A friction disc must turn with a motor shaft yet slide freely along it. Your part joins the two.

Measured back from the shaft's shoulder, which is 36 mm across:
- The seat is 30.02 mm, with a key 8 x 7 x 20 standing 3 mm out of it. A circlip follows at 21 mm.
- The disc lies from 5.75 to 10.75 mm. It has 29 internal teeth of module 2, 20 degrees, cut for a mate of 62 mm over the tips. It moves a few tenths of a millimetre.
- Steel plates with 64 mm bores stand either side of the disc.
- From 17 mm on, keep within 55 mm diameter.

The disc is pushed on from the rear, out of sight. The torque is 28 N m, at up to 125 °C, without oil. 4,000 a year.

C45 is hard enough here: 28 N m on the key is 1,870 N, and over 12 x 3 mm of straight flank that presses with 52 MPa. The blank is turned, its keyway broached and the teeth hobbed on the bore, so they run true to the shaft. Blackening protects it without building up on the flanks.

The toothed part is 14 mm long and covers the disc with room at both sides. Its rear corner is bevelled 2 mm, so that the unseen disc finds its way on. The tips are at 62 mm, 1 mm clear of the plates' bores.

Behind the teeth a 44 mm collar carries the length on to 21 mm. It fills the space between shoulder and circlip, gives the key its full length and stays well inside the room allowed.

CAD program (CadQuery, mm):

```python
"""Brake hub."""

from math import acos, cos, degrees, pi, radians, sin, tan
import cadquery as cq

LEAD_IN = 0.5
HUB_BORE = 30
HUB_L = 21
KEY = (8, 7, 20)  # DIN 6885 A
KEY_HUB_DEPTH = 3.3
PRESSURE_ANGLE = 20
HUB_M, HUB_Z, HUB_FACE, HUB_COLLAR_D = 2, 29, 14, 44  # module, teeth, their length, and the collar that the disc passes over


def polar(r, angle):
    return r * cos(radians(angle)), r * sin(radians(angle))


def turned(*points):
    """A body of revolution through (radius, z) points."""
    return cq.Workplane("XZ").polyline(points).close().revolve(360, (0, 0), (0, 1))


def half_tooth(r, module, teeth, shift, extra=0):
    """Half the angle that an involute tooth fills at radius r; extra thickens it at the pitch circle."""
    alpha = radians(PRESSURE_ANGLE)
    at_r = acos(min(1, module * teeth / 2 * cos(alpha) / r))
    return degrees((pi / 2 + 2 * shift * tan(alpha) + extra / module) / teeth + tan(alpha) - alpha - tan(at_r) + at_r)


def tooth_gap(module, teeth, shift, root, tip, extra=0):
    """The gap between two involute teeth, centred on +x."""
    base = max(root, module * teeth / 2 * cos(radians(PRESSURE_ANGLE)))
    flank = [polar(r, 180 / teeth - half_tooth(r, module, teeth, shift, extra)) for r in (root, base, (base + tip) / 2, tip)]
    other = [(x, -y) for x, y in flank]
    gap = cq.Workplane("XY").moveTo(*other[0]).lineTo(*flank[0])
    if base > root:
        gap = gap.lineTo(*flank[1])
    gap = (
        gap.threePointArc(flank[2], flank[3])
        .lineTo(tip + 1, flank[3][1])
        .lineTo(tip + 1, other[3][1])
        .lineTo(*other[3])
        .threePointArc(other[2], other[1])
    )
    return gap.close()


tip, bore, collar = HUB_M * (HUB_Z / 2 + 1), HUB_BORE / 2, HUB_COLLAR_D / 2
hub = turned((bore + LEAD_IN, 0), (tip - LEAD_IN, 0), (tip, LEAD_IN), (tip, HUB_FACE - 2), (tip - 2, HUB_FACE), (collar, HUB_FACE),
             (collar, HUB_L - LEAD_IN), (collar - LEAD_IN, HUB_L), (bore + LEAD_IN, HUB_L), (bore, HUB_L - LEAD_IN), (bore, LEAD_IN))

gap = tooth_gap(HUB_M, HUB_Z, 0, tip - 2.25 * HUB_M, tip + 0.1).extrude(HUB_L).val()
gaps = cq.Workplane("XY").polarArray(0, 0, 360, HUB_Z).eachpoint(lambda loc: gap.moved(loc))
keyway = cq.Workplane("XY").box(bore + KEY_HUB_DEPTH, KEY[0], HUB_L, centered=(False, True, False))

result = hub.cut(gaps).cut(keyway)
```
